A cat toy's mouse head needs a nose that a cat can bite and that nobody can pull out: 90 N straight forward. We need 200,000 a year.

Measure from the head's flat front face, backward. The head has a round hole of 8.9 mm there. At 3.5 mm the hole opens, over a square shoulder, into a cavity of 11.9 mm diameter that widens further back. Two ribs, one at each side at mid-height, run back through the cavity from the shoulder, with 9.1 mm between them. Four posts end at 8.7 mm, where a flat steel disc is screwed across them after the nose is in. The posts are 3.6 mm thick and stand 5.8 mm to each side and 3.35 mm above and below the centre. The nose goes in from behind, and must not turn. It should look like a ball with whisker marks.

Since it's loaded from behind, the nose can be wider inside than its hole. I mould it in TPU, soft to the teeth, as an 8.8 mm ball with two lugs, one up and one down, clear of the ribs. Between the ribs it is 9.0 mm wide at most.

The lugs reach about 1.3 mm past the hole's edge and bear on roughly 23 mm² of shoulder, so 90 N makes 3.9 MPa. They are 5.3 mm thick, 0.1 mm more than the space in front of the disc, which therefore clamps them. At 7.8 mm wide they just fit between the posts, and that stops the nose from turning.

The ball's centre is 1.4 mm ahead of the face. A blind core of 3.4 mm from the back thins it, so that it cools without a sink mark. Everything narrows forward and draws off easily, except three shallow whisker grooves a side, which the soft material lets strip.

CAD program (OpenSCAD, mm):

```openscad
// Nose.

$fn = 96;

WALL = 1.5;
FINE_DRAFT = 0.55;
HEAD_R = 15.7;
HEAD_ARC = 45;
HEAD_ARC_X = 11;
NOSE_R = 4.4;
NOSE_X = 41.4;
WHISKER_FAN = 33;
WHISKER_R = 0.24;
WHISKER_FROM = 20;
WHISKER_TO = 70;
NOSE_SEAT = 36.5;
NOSE_CORE_R = 1.7;
NOSE_SQUEEZE = 0.1;
LUG_R = 7.3;
LUG_W = 7.8;
CELL_L = 25;
BACK_X = 2.5;
PAD_SQUEEZED = 0.7;
CELL_X = BACK_X + PAD_SQUEEZED;
BALLAST_T = 1.2;
BALLASTS = 2;
BALLAST_X = CELL_X + CELL_L + PAD_SQUEEZED;
BALLAST_SEAT = BALLAST_X + BALLASTS * BALLAST_T;
eps = 0.01;

// How far a drafted face moves over a height.
function lean(height, draft = FINE_DRAFT) = abs(height) * tan(draft);

function head_radius(x, inset = 0) =
    sqrt(pow(HEAD_ARC - inset, 2) - pow(x - HEAD_ARC_X, 2)) - (HEAD_ARC - HEAD_R);

// A round core pin along Z, of radius r at its start, that tapers toward its end.
module post(r, start, end) {
    translate([0, 0, start])
        cylinder(h = end - start, r1 = r, r2 = r - lean(end - start));
}

// A groove along the ball, from WHISKER_FROM to WHISKER_TO degrees off the Z axis.
module whisker() {
    rotate([90, 0, 0])
        rotate([0, 0, 90 - WHISKER_TO])
            rotate_extrude(angle = WHISKER_TO - WHISKER_FROM)
                translate([NOSE_R - 0.03, 0])
                    circle(WHISKER_R, $fn = 32);
}

module lugs(back, seat) {
    size = [2 * LUG_R + 1, LUG_W];
    inset = 2 * lean(seat - back);
    intersection() {
        translate([0, 0, back])
            linear_extrude(height = seat - back,
                           scale = [1 - inset / size[0], 1 - inset / size[1]])
                square(size, center = true);
        rotate_extrude()
            polygon([
                [0, back],
                [LUG_R + 0.05, back],
                [LUG_R, seat - 2.2],
                [head_radius(NOSE_SEAT, WALL + 0.1), seat],
                [0, seat]
            ]);
    }
}

module ball(back) {
    steps = 24;
    rotate_extrude()
        polygon(concat(
            [[0, back], [NOSE_R + lean(back), back]],
            [for (i = [0 : steps]) NOSE_R * [cos(90 * i / steps), sin(90 * i / steps)]]
        ));
}

// About the middle of its ball, Z forward. It goes in from inside the head,
// and the ballast clamps its two lugs against a shoulder.
module nose() {
    back = BALLAST_SEAT - NOSE_SQUEEZE - NOSE_X;
    seat = NOSE_SEAT - NOSE_X;
    difference() {
        union() {
            lugs(back, seat);
            ball(back);
        }
        post(NOSE_CORE_R + lean(eps), back - eps, 1);
        for (side = [90, 270], fan = [-WHISKER_FAN, 0, WHISKER_FAN])
            rotate([0, 0, side + fan])
                whisker();
    }
}

nose();
```
